At each end of a permanent-magnet rotor core, 100 mm across, a plate closes the magnet pockets and offers metal that can be drilled away for balancing. Both plates press onto the shaft's 50.05 mm seat; the front one rests on a 56 mm shoulder, and the rear one must pass over a key 8 mm wide that stands 3 mm proud. The rotor goes through a 102 mm stator bore, turns at up to 1,800 rpm and reaches about 100 °C. The plate must not carry flux between the poles. With two in a motor, 20,000 are needed a year.

Steel would short-circuit the magnets at the core's ends, so the plate is aluminium 5052, stamped from 3 mm sheet. At 98 mm across it covers the pockets and stays inside the core's edge. A flat-bottomed 5 mm hole, 2 mm deep at 44 mm radius, removes 0.105 g, or about 4.6 g mm of unbalance. It must leave the last 1 mm standing: the magnets lie right behind the plate there, and a drill that broke through would cut into them and open their pockets.

Aluminium grows more than the steel shaft, and an 80 K rise costs about 0.05 mm of grip on this diameter. I therefore make the hole 49.93 mm, 0.12 mm tight, and about 0.07 mm remains when hot. Stamping alone doesn't hold such a fit, so the hole is bored afterwards.

One notch, 8.05 mm wide and 3.3 mm deep, clears the key. Only the rear plate needs it, but with the notch in both, one part serves both ends.

The part in CadQuery (millimetres):

```python
"""Balance plate."""

import cadquery as cq

PRESS, PLATE_PRESS = 0.05, 0.12  # rotor packs on the shaft; the aluminium plates are bored to size, and lose 0.05 when hot
CORE_SEAT_D = 50
CORE_KEY = dict(w=8, h=7, l=90, depth=4, z=103, seat=CORE_SEAT_D + PRESS)  # DIN 6885 A
KEY_NOTCH_PLAY, KEY_NOTCH_DEPTH, KEY_NOTCH_R = 0.05, 3.3, 0.4
PLATE_D, PLATE_T = 98, 3
PLATE_BORE = CORE_SEAT_D + PRESS - PLATE_PRESS

key_notch = (
    cq.Workplane("XY")
    .center(CORE_SEAT_D / 2 + (KEY_NOTCH_DEPTH - 2) / 2, 0)
    .rect(KEY_NOTCH_DEPTH + 2, CORE_KEY["w"] + KEY_NOTCH_PLAY)
    .extrude(PLATE_T)
    .edges("|Z")
    .fillet(KEY_NOTCH_R)
)

plate = (
    cq.Workplane("XY")
    .circle(PLATE_D / 2)
    .circle(PLATE_BORE / 2)
    .extrude(PLATE_T)
    .cut(key_notch)
)

result = plate
```
